A pool robot needs a glossy panel on top of its shell, around the water outlet. Measure from the outlet's axis, forward positive. The panel lies in a recess whose floor is crowned, with radii of 480 mm lengthwise and 900 mm across; the recess is 68 mm to each side at its rear end and 75 mm at the front. A 70 mm grille stands on the axis. Two round fittings, up to 31 mm across, stand 58 mm to each side and 56 mm forward. The hand grip opens at 74 mm forward.

Behind, a hatch edge runs straight across at 15.1 mm behind the axis and bulges round the outlet at 44.1 mm radius; it needs about 2 mm to swing. The shell wall below is 2.7 mm thick and can be pierced. The panel sees sun, chlorine and wet hands, but no load. We need 20,000 a year.

Gloss and sunlight point to ASA moulded in a polished cavity, which needs no paint. The panel is 1.9 mm thick, follows the crown and lies 0.1 mm above the recess floor.

Its rear edge keeps 2.2 mm from the hatch, both along the straight seam and round the outlet, where its radius is 41.9 mm. The grille hole is 70.6 mm, so a ring 6.6 mm wide remains there.

A full hole round each side fitting would leave slivers of about 1 mm towards the side and the grip. Those corners are therefore cut away, and the panel follows each fitting only on its inner and rear side, with at least 0.3 mm clearance. The front edge stops 1 mm short of the grip opening.

Four 2.5 mm pegs pass through the shell and are heat-staked from below, so no screw shows on the gloss face. They are moulded 4.3 mm longer than the stack, as stock for the heads.

The part in build123d (millimetres):

```python
"""Top panel, drawn in its place on the robot with its pegs staked.

x runs to the robot's right, y forward, z up from the floor it stands on. The outlet's axis is at x = 0, y = 12, so y here is 12 mm more than a measure from that axis.
"""

import math
from functools import cache
from itertools import accumulate
from build123d import *

SUB = Mode.SUBTRACT
SIDES = (-1, 1)
DRAFT = 1
THIN_FILLET = 1.2
RIB_FILLET = 0.75
SEAM_Z = 89.4
SEAM_Y = 168.6
SKIN_T = 2.7
STATIONS = [40, 31, 24, 30, 44, 41, 54, 50, 30, 29, 35, 34]
CREASE_Y, CREASE_Z, SKIRT_X = 165.5, 122.5, 148
SILL = [(0, -161, 139), (55, -160, 139), (100, -156, 141), (137, -141, 147), (146, -108, 157), (147, -52, 158), (147, -5, 158), (147, 52, 158), (146, 116, 156), (137, 151, 143), (95, 161.5, 141), (45, 163.5, 141), (0, 163.5, 141)]
WAIST = [(0, -157, 149.5), (53, -155, 151.5), (90, -150.5, 156.5), (118, -140, 164), (139, -105, 175), (144, -50, 179), (145, -5, 179), (145, 52, 178), (141, 113, 174), (122, 147, 166), (85, 158, 163), (42, 160.5, 162), (0, 161.5, 162)]
STEP_FOOT = [(0, -155, 152), (52, -153, 154), (87.5, -148, 159.5), (112.5, -136.5, 169), (130, -102, 180), (133, -49, 185), (133.5, -5, 186), (133.5, 52, 186), (131, 111, 183), (116, 144, 177), (82, 155, 174), (41, 158, 173), (0, 159, 173)]
STEP_TOP = [(0, -153.5, 153.5), (51, -151.5, 155.5), (86, -146.5, 161), (111, -135, 172), (128, -101, 186), (131.5, -48, 193), (132, -5, 194), (132, 52, 194), (129.5, 110, 191), (114.5, 142.5, 186), (81, 153.5, 183), (40, 156.5, 182), (0, 157.5, 182)]
FLANK_FOOT = [(0, -152, 155), (50, -150, 157), (85, -145, 162.5), (109, -133, 174), (125, -100, 188), (128.5, -47, 196), (129, -5, 197), (129, 52, 197), (126, 109, 195), (112, 140, 191), (79, 151, 188), (39, 154, 187), (0, 155, 187)]
SHOULDER = [(0, -150, 167), (45, -148, 169), (75, -142, 176), (91, -124, 189), (101, -86, 203), (108, -41, 211), (113, -5, 214.5), (113, 47, 216), (112, 102, 217.5), (99, 132, 219), (71, 143, 220), (35, 146, 221), (0, 147, 221)]
LEDGE = [(0, -137, 187), (35, -135, 188.5), (59, -128, 192.5), (76, -112, 201), (85, -82, 209.5), (92, -42, 216), (96, -5, 218), (97, 45, 219), (97, 88, 219), (88, 118, 220.5), (63, 130, 222), (31, 133, 223), (0, 134, 223)]
TRIM_OUT = [(0, -131, 198.5), (32, -129, 200), (53, -122, 202), (66, -109, 206.5), (73, -84, 213), (78, -45, 222), (82, -5, 225), (87, 42, 226), (89, 80, 223), (79, 107, 222), (57, 118, 222), (28, 121, 222), (0, 122, 222)]
TRIM_IN = [(0, -118, 209), (26, -115, 210), (45, -106, 212), (56, -93, 215), (62, -75, 218.5), (66, -42, 224), (71, -5, 227), (76, 39, 228), (78, 74, 225), (70, 98, 223), (50, 108, 223), (25, 111, 223), (0, 112, 223)]
CROWN_Y, CROWN_Z, CROWN_LONG_R, CROWN_CROSS_R, DECK_DROP = 25, 231, 480, 900, 5.2
TRIM_T = 2
OVERLAY_GAP = 0.1
SPLIT_Y, SPLIT_Z, SPLIT_GAP, TAB_R = -2, 225, 2.2, 43
GRIP = [(0, 86), (40, 86), (76, 86), (91, 90), (92, 101), (84, 115), (62, 126), (31, 130), (0, 131)]
PUMP_Y = 12
GRILLE_D = 70
PORT_X = 58
PORT_Y = 68
TOP_PANEL_PEGS = [(x * s, y) for x, y in [(52, 6), (16, 68)] for s in SIDES]
PEG_D = 2.5
PEG_STOCK = 4.3
PEG_HEAD = (5, 3.6, 1.3)
PEG_PAD_D = 6.4


def block(x0, x1, y0, y1, z0, z1):
    return Solid.make_box(x1 - x0, y1 - y0, z1 - z0, Plane((x0, y0, z0)))


def taper_pin(at, way, d, length, draft=DRAFT):
    """A round boss or core pin that narrows from its root."""
    return Solid.make_cone(d / 2, d / 2 - length * math.tan(math.radians(draft)), length, Plane(at, z_dir=way))


def stake(at, way, d, grip, stock, head, staked):
    """A peg through a stack as thick as grip: with its heat-staked head, or as moulded, longer by the stock for it."""
    if not staked:
        return taper_pin(at, way, d, grip + stock, 0.5)
    wide, narrow, height = head
    return taper_pin(at, way, d, grip, 0.5) + Solid.make_cone(wide / 2, narrow / 2, height, Plane(Vector(at) + Vector(way) * grip, z_dir=way))


def corners(points):
    return Wire.make_polygon([Vector(p) for p in points])


def polar(r, degrees, z=0):
    return Vector(r * math.cos(math.radians(degrees)), r * math.sin(math.radians(degrees)), z)


def all_round(half):
    points = [Vector(p) for p in half]
    return points + [Vector(-p.X, p.Y, p.Z) for p in points[-2:0:-1]]


def moved_in(half, inward=0, up=0):
    """The same crease, further in (seen from above) and higher."""
    points, out = all_round(half), []
    for k in range(len(half)):
        steps = [Vector(d.X, d.Y).normalized() for d in (points[k] - points[k - 1], points[k + 1] - points[k])]
        along = (steps[0] + steps[1]).normalized()
        out.append(tuple(points[k] + Vector(-along.Y, along.X) * inward + Vector(0, 0, up)))
    return out


def levelled(half, z):
    return [(p[0], p[1], z) for p in half]


def crease(half):
    """A closed smooth line in four runs: right side, front, left side, rear."""
    points, steps, runs = all_round(half), STATIONS + STATIONS[::-1], []
    point, step = lambda k: points[k % 24], lambda k: steps[k % 24]
    heading = lambda k: ((point(k + 1) - point(k)) * (step(k - 1) / step(k)) + (point(k) - point(k - 1)) * (step(k) / step(k - 1))) / (step(k - 1) + step(k))
    for first in (3, 9, 15, 21):
        marks = [0, *accumulate(step(k) for k in range(first, first + 6))]
        runs.append(Edge.make_spline([point(k) for k in range(first, first + 7)], [heading(first), heading(first + 6)], parameters=marks, scale=False))
    return Wire(runs)


def square_crease(x, y, z):
    return corners([(x, -y, z), (x, y, z), (-x, y, z), (-x, -y, z)])


def closed(*bands):
    """A solid from bands of creases; a band of three or more is one flowing surface."""
    faces = [f for band in bands for f in Shell.make_loft(band, ruled=len(band) == 2).faces()]
    return Solid(Shell([Face(bands[0][0]), *faces, Face(bands[-1][-1])])).fix()


def crown(x, y):
    return CROWN_Z - (y - CROWN_Y) ** 2 / (2 * CROWN_LONG_R) - x * x / (2 * CROWN_CROSS_R)


def on_crown(row, drop):
    return [(p[0], p[1], crown(p[0], p[1]) - drop) for p in row]


def eased(before, row, after, run):
    """Three lines that round a crease between its neighbours, so far each way."""
    toward = lambda other: [Vector(p) + (Vector(q) - Vector(p)).normalized() * run for p, q in zip(row, other)]
    start, end = toward(before), toward(after)
    return [crease([tuple(p) for p in line]) for line in (start, [(a + b + Vector(p) * 2) / 4 for a, b, p in zip(start, end, row)], end)]


def deck(inward, drop):
    """The crowned top inside the trim, as rings that close in on the outlet."""
    edge = moved_in(TRIM_IN, inward)
    rings = [[(x * f, PUMP_Y + (y - PUMP_Y) * f) for x, y, _ in edge] for f in (1, 0.7, 0.4, 0.1)]
    rings = [on_crown(ring, drop) for ring in rings]
    return [crease(r) for r in (*rings[:-1], levelled(rings[-1], crown(0, PUMP_Y) - drop))]


def facet(z):
    """How far out the flat facet above the level seam lies, at front and rear."""
    return SEAM_Y + (CREASE_Y - SEAM_Y) * (z - SEAM_Z) / (CREASE_Z - SEAM_Z)


@cache
def skin(wall=0):
    """The body above the level seam; with a wall, the room inside it."""
    below = 2 * bool(wall)
    foot = square_crease(SKIRT_X + 1 - wall, facet(SEAM_Z - below) - 1.1 * wall, SEAM_Z - below)
    knee = square_crease(SKIRT_X - wall, facet(CREASE_Z - 0.3 * wall) - 1.1 * wall, CREASE_Z - 0.3 * wall)
    sill = moved_in(SILL, wall, -0.6 * wall)
    terraces = [moved_in(row, 0.9 * wall, -0.9 * wall) for row in (WAIST, STEP_FOOT, STEP_TOP, FLANK_FOOT, SHOULDER, LEDGE)]
    terraces += [moved_in(TRIM_OUT, 0.6 * wall, -TRIM_T - wall), moved_in(TRIM_IN, -0.4 * wall, -TRIM_T - 1.1 * wall)]
    rows = [sill, *terraces, *(on_crown(moved_in(TRIM_IN, inward - 0.4 * wall), DECK_DROP + wall) for inward in (3, 6))]
    hollow, run = ((0, 2, 4, 7), THIN_FILLET) if wall else ((1, 3, 8), RIB_FILLET)  # the creases that would be notches in the wall are rounded
    turns = [eased(*rows[k:k + 3], run) if k in hollow else [crease(row)] for k, row in enumerate(rows[1:-1])]
    links = [[turn[-1], after[0]] for turn, after in zip(turns, turns[1:])]
    top = [turns[-1][-1], *deck(3 - 0.4 * wall, DECK_DROP + wall)[1:]]
    return closed([foot, knee], [knee, crease(sill), turns[0][0]], *links, *(turn for turn in turns if len(turn) > 1), top)


def behind_split(gap, lean=0.45, tab_lean=14):
    """All that lies behind the cross seam, less the round tab that carries the outlet. Both lean the way that the hatch's edge swings."""
    side = [(-220, 60), (SPLIT_Y - 11, 60), *((SPLIT_Y + lean * (z - SPLIT_Z), z) for z in (214, 234)), (SPLIT_Y + 8, 300), (-220, 300)]
    room = Solid.extrude(Face(corners([(-200, y - gap / 2, z) for y, z in side])), (400, 0, 0))
    return room - taper_pin((0, PUMP_Y, SPLIT_Z - 25), (0, 0, 1), 2 * TAB_R + 50 * math.tan(math.radians(tab_lean)) + gap, 110, tab_lean)


def behind_top_split(gap):
    """The same for trims and panels, whose ends stand nearly upright."""
    return behind_split(gap, 0.12, 3)


def inset_plate():
    """The glossy plate from which hatch inset and top panel are cut."""
    under, over = deck(3.4, DECK_DROP - OVERLAY_GAP), deck(3.4, DECK_DROP - TRIM_T)
    return closed(under[::-1], [under[0], over[0]], over)


def height_of(shape, x, y):
    """How high a shape's top lies at a place."""
    return max(p.Z for p, _ in shape.find_intersection_points(Axis((x, y, 0), (0, 0, 1))))


@cache
def pad_height(x, y):
    """The level face under the skin on which a peg's head is staked."""
    return round(min(height_of(skin(SKIN_T), x + p.X, y + p.Y) for p in (polar(PEG_PAD_D / 2, 90 * k) for k in range(4))) - 0.4, 1)


def pegs(places, staked):
    roots = [(x, y, height_of(skin(), x, y) + 1) for x, y in places]
    return [stake((x, y, z), (0, 0, -1), PEG_D, z - pad_height(x, y), PEG_STOCK, PEG_HEAD, staked) for x, y, z in roots]


staked = True

with BuildPart() as panel:
    add(inset_plate())
    add(behind_top_split(-SPLIT_GAP), mode=SUB)
    add(block(-120, 120, GRIP[0][1] - 1, 140, 200, 240), mode=SUB)
    with Locations((0, PUMP_Y, 225)):
        Cylinder(GRILLE_D / 2 + 0.3, 30, mode=SUB)
    for s in SIDES:
        add(Solid.extrude(Face(Wire([Edge.make_circle(15.8, Plane((s * PORT_X, PORT_Y, 210)))])), (0, 0, 30)), mode=SUB)
        add(block(*sorted((s * PORT_X, s * 100)), PORT_Y - 15, 100, 210, 240), mode=SUB)
        add(block(*sorted((s * (PORT_X - 15), s * 100)), PORT_Y, 100, 210, 240), mode=SUB)
    add(pegs(TOP_PANEL_PEGS, staked))

result = panel.part
```
